Two low rails, one on each side, carry the battery of a small road robot and tie its wheel supports together. All positions run forward from the rail's rear end, which butts against a 20 mm post and is held by an M5 screw from behind. A 20 x 20 crossbar, threaded M5 in its end, meets the outer face at 348 mm. At 220 a post with an M5 thread in its foot stands on top, and a 20 x 20 beam crosses underneath. A corner bracket braces the post from the front, with an M5 screw into the rail's top at 248. The battery tray lies on top with M5 screws at 29 and 179. A chain case hangs below from M5 screws at 28 and 128, and one rail of the pair also carries a bracket below at 313. Battery and tray weigh 5 kg, so each rail takes 25 N at rest and 75 N in a bump. Twenty a year, used in the wet.

Six attachments sit along the top and underside, most of them light, so I use 20 x 20 slotted 6063 bar and let tray, chain case and both brackets hold to nuts in its slots. Only the joints that locate the frame are machined.

The rail is 358 mm long, which ends it flush with the front of the crossbar centred at 348. There a hole counterbored from the inner face takes an M5 into the crossbar's end.

At 220 beam, rail and post meet in one line. A plain 5.5 mm hole goes right through, so a single M5 x 45 from below can clamp all three: 13 mm in the counterbored beam, 20 in the rail and 12 in the post's thread. The screw also crosses the joint between beam and rail, so a blow along the frame loads it in shear and does not rely on friction alone. The rear end is tapped M5, 15 deep.

CAD program (CadQuery, mm):

```python
"""Inner rail. z runs forward from its rear end, x points to the inner face, and y runs between underside and top."""

import cadquery as cq

CLEAR, SINK = 5.5, 9
BAR, BAR_CORNER, BAR_CORE = 20, 1, 4.2
HALF = BAR / 2
SLOT, LIP, SLOT_DEEP, SLOT_WIDE, SLOT_FLOOR = 6, 1.6, 6, 11, 5.8
END_THREAD = 15
BAR_SUNK = 7
X_REAR, X_MID, X_CAGE = 32, 262, 390

length = X_CAGE - X_REAR

bar = cq.Workplane("XY").rect(BAR, BAR).extrude(length).edges("|Z").fillet(BAR_CORNER)

side = [
    (HALF, SLOT / 2),
    (HALF - LIP, SLOT / 2),
    (HALF - LIP, SLOT_WIDE / 2),
    (HALF - SLOT_DEEP + (SLOT_WIDE - SLOT_FLOOR) / 2, SLOT_WIDE / 2),
    (HALF - SLOT_DEEP, SLOT_FLOOR / 2),
]
slot = cq.Workplane("XY").polyline(side + [(x, -y) for x, y in side[::-1]]).close().extrude(length)
for i in range(4):
    bar = bar.cut(slot.rotate((0, 0, 0), (0, 0, 1), 90 * i))

core = cq.Workplane("XY").circle(BAR_CORE / 2).extrude(length)
end_thread = cq.Workplane("XY").circle(5 / 2).extrude(END_THREAD)
bar = bar.cut(core).cut(end_thread)

result = (
    bar
    .copyWorkplane(cq.Workplane("YZ", origin=(HALF, 0, length - HALF)))
    .cboreHole(CLEAR, SINK, BAR_SUNK)
    .copyWorkplane(cq.Workplane("XZ", origin=(0, -HALF, X_MID - X_REAR - HALF)))
    .hole(CLEAR)
)
```
